Design the front half of a model truck's gearbox housing, 20,000 a year. Datum: the output shaft's axis at the joint with the rear half; x to the right, y up, depth forwards.

Four 5 mm shafts run in sealed 5 x 11 x 4 mm ball bearings. Axes, with the largest gear on each: 0/0, 23.2 mm across; 16.1/4.6, 13.6; 27.7/7.7, 15; 36.4/18.1, 14. Gears and collars reach a depth of 7.35 mm. Only the output shaft leaves forwards, and its coupling starts at 13.7 mm.

The rear half has M3 clearance holes at -10/14, 28/-4.5 and 46/26, each with a recess 5.2 mm wide and 1.7 mm deep at the joint. The chassis plate lies at y -15, with M3 holes from below at x 19 and 39, depth 5.5. A motor of 18 mm radius lies above, centred at 10.6/34.2.

The output gear's teeth push with 145 N. Grease stays in, grit stays out.

Four bearing seats in exact relation call for one moulding. I use PA6-GF30, which is stiff enough to hold the centres under 145 N at a mesh. The shaft at 16.1/4.6 stands between two meshes, so its seats take about 290 N. Even if this half's seat bore it all, that would be 290 / (11 x 4) = 6.6 MPa, which is little for this material.

The housing follows the gears: four overlapping round chambers, with 0.7 to 0.9 mm of room round the teeth and walls of about 2 mm. Each chamber is 7.5 mm deep. In front of it a boss 15 mm across holds the bearing in a 10.94 mm seat, a light press fit. Only the output boss is open in front, and it ends at 13.5 mm, just short of the coupling. The other three are closed against grit; in the output boss the bearing's own seals keep it out.

Three spigots, 5 mm wide and 1.5 mm long, enter the rear half's recesses and line up the shafts. Their 2.5 mm pilot holes take the M3 screws from behind.

Two ribbed feet stand on the chassis plate, with 2.4 mm pilot holes 8 mm deep. These holes run upwards, across the mould's opening, so one slide cores them.

The model, in FreeCAD:

```python
"""Gear case front. Origin, x and y are the brief's; Z runs backwards, so depth is -Z."""

import math
import FreeCAD as App
import Part
from FreeCAD import Vector

DRAFT = 1
PILOT = 2.4
SKID_TOP = 73
GEARBOX_Z = 88
MODULE = 0.8
FINE_MODULE = 0.5
TOP_T = 26
LAY_T = 28
TRANSFER_T = 15
OUTPUT_T = 27
BEARING_WIDTH = 4
SMALL_SEAT = 10.94


def polar(length, angle):
    return Vector(length * math.cos(math.radians(angle)), length * math.sin(math.radians(angle)), 0)


OUTPUT = Vector(0, 0, 0)
IDLER = OUTPUT + polar(MODULE * (OUTPUT_T + TRANSFER_T) / 2, 16)
LAY = IDLER + polar(MODULE * TRANSFER_T, 15)
MAIN = LAY + polar(FINE_MODULE * (LAY_T + TOP_T) / 2, 50)
CASE_SCREWS, CASE_FEET, FOOT_Z = [(-10, 14), (28, -4.5), (46, 26)], (19, 39), 5.5
GEAR_ROOM = 7.5
CASE_END = 13.5


def cone(d, end_d, length, start):
    return Part.makeCone(d / 2, end_d / 2, length, start)


def block(start, end, length):
    """Block along +Z between two rectangles, each given as (x1, x2, y1, y2)."""
    x1, x2, y1, y2 = start
    end_x1, end_x2, end_y1, end_y2 = end
    wedge = Part.makeWedge(x1, 0, -y2, -end_y2, end_x1, x2, length, -y1, -end_y1, end_x2)
    return wedge.rotated(Vector(0, 0, 0), Vector(1, 0, 0), 90)


shafts = [
    (OUTPUT, MODULE * (OUTPUT_T + 2), CASE_END),
    (IDLER, MODULE * (TRANSFER_T + 2), GEAR_ROOM + BEARING_WIDTH + 0.4),
    (LAY, FINE_MODULE * (LAY_T + 2), GEAR_ROOM + BEARING_WIDTH + 0.4),
    (MAIN, FINE_MODULE * (TOP_T + 2), GEAR_ROOM + BEARING_WIDTH + 0.4),
]
floor = SKID_TOP - GEARBOX_Z
slope = math.tan(math.radians(DRAFT))

# The case is drawn with its depth along +Z, then mirrored in the joint's plane
solids = [cone(7, 7 - 2 * 10 * slope, 10, Vector(x, y, 0)) for x, y in CASE_SCREWS]
for centre, tip, _ in shafts:
    solids.append(cone(tip + 6, tip + 5.6, GEAR_ROOM + 2, centre))
    solids.append(cone(15, 14.6, CASE_END, centre))

# Feet, each with a rib up to the case
foot_depth = GEAR_ROOM + 1.5
inset = foot_depth * slope
for x, top in zip(CASE_FEET, (0, 12)):
    shoulder = floor + 9
    left = block(
        (x - 3, x - 1.2, floor, shoulder),
        (x - 3 + inset, x - 1.2, floor + inset, shoulder - inset),
        foot_depth,
    )
    right = block(
        (x + 1.2, x + 3, floor, shoulder),
        (x + 1.2, x + 3 - inset, floor + inset, shoulder - inset),
        foot_depth,
    )
    rib = block(
        (x - 1.2, x + 1.2, shoulder, top),
        (x - 1.2 + inset, x + 1.2 - inset, shoulder, top - inset),
        foot_depth,
    )
    # The draft rounds the inner corners between foot and rib
    middle = block(
        (x - 1.2, x + 1.2, floor, shoulder),
        (x - 1.2, x + 1.2, floor + inset, shoulder),
        foot_depth,
    )
    for corner in (x - 1.2, x + 1.2):
        middle = middle.cut(cone(0, 2 * inset, foot_depth, Vector(corner, shoulder, 0)))
    solids.append(middle.multiFuse([left, right, rib]).removeSplitter())

body = solids[0].multiFuse(solids[1:]).removeSplitter()

# Gear rooms, bearing seats and shaft holes
for centre, tip, depth in shafts:
    body = body.cut(cone(tip + 1.8, tip + 1.4, GEAR_ROOM, centre))
    body = body.cut(Part.makeCylinder(SMALL_SEAT / 2, GEAR_ROOM + BEARING_WIDTH, centre))
    body = body.cut(Part.makeCylinder(8 / 2, depth, centre))

# spigots line the halves up
body = body.multiFuse([Part.makeCylinder(5 / 2, 1.5, Vector(x, y, -1.5)) for x, y in CASE_SCREWS])
for x, y in CASE_SCREWS:
    body = body.cut(cone(PILOT + 0.1, PILOT - 0.1, 10, Vector(x, y, -1.5)))

for x in CASE_FEET:
    body = body.cut(Part.makeCylinder(PILOT / 2, 8, Vector(x, floor, FOOT_Z), Vector(0, 1, 0)))

result = body.removeSplitter().mirror(Vector(0, 0, 0), Vector(0, 0, 1))
Part.show(result)
```
